Design the axle for the roller in a drone's arm lock. The roller is 59.6 mm long with an 8 mm bore and turns between the two arms of a lever; each arm is 8 thick with a reamed 8 mm hole, and they measure 76 over their outer faces. The closed lock presses on the roller with 8 kN, spread along its length. The axle always stands upright. It should go in from above and come out at the field with simple tools, and it mustn't work loose from vibration. Spray and fertiliser get to it; 480 are used a year.

The roller fills the space between the arms, leaving 0.2 mm at each end, so the pin is sheared at two planes and hardly bent: 4 kN over 50 mm² = 80 MPa. Heat-treated 42CrMo4 carries this with room for uneven loading; if one end took everything it would see 160 MPa. Nickel plating keeps off corrosion.

The shank is 7.96 mm, a running fit in the reamed holes: with 0.04 mm of play it slides in by hand. An 11 mm head, 2 thick, rests on the upper arm and carries the pin's weight, so the clip at the bottom only backs it up. The clip's groove is 6 mm in diameter and starts 0.6 below the lower arm, which lets the clip snap on without rubbing the arm. The tip is chamfered to find the second hole.

It is a plain turning job: shank, groove and head from one bar, then parted off.

The part in CadQuery (millimetres):

```python
"""Roller pin."""

import cadquery as cq

HEAD_H = 38
LOCK_PIN_D = 8
PIN_PLAY = 0.04
LOCK_CLIP = (6, 12, 0.7)
CLIP_Z = -HEAD_H - 0.6
PIN_TIP = -42


def pin_profile(d, clip, top):
    """A pin from its tip, with the groove for its clip just under the lever's lower arm, to the corners at its top."""
    r, near = (d - PIN_PLAY) / 2, CLIP_Z
    far = near - clip[2] - 0.05
    return [(0, PIN_TIP), (d / 2 - 0.5, PIN_TIP), (r, PIN_TIP + 0.5), (r, far), (clip[0] / 2, far), (clip[0] / 2, near), (r, near), *top]


ROLLER_PIN_PROFILE = pin_profile(LOCK_PIN_D, LOCK_CLIP, [((LOCK_PIN_D - PIN_PLAY) / 2, HEAD_H), (5.5, HEAD_H), (5.5, 39.5), (5, 40), (0, 40)])

result = cq.Workplane("XZ").polyline(ROLLER_PIN_PROFILE).close().revolve(360, (0, 0), (0, 1))
```
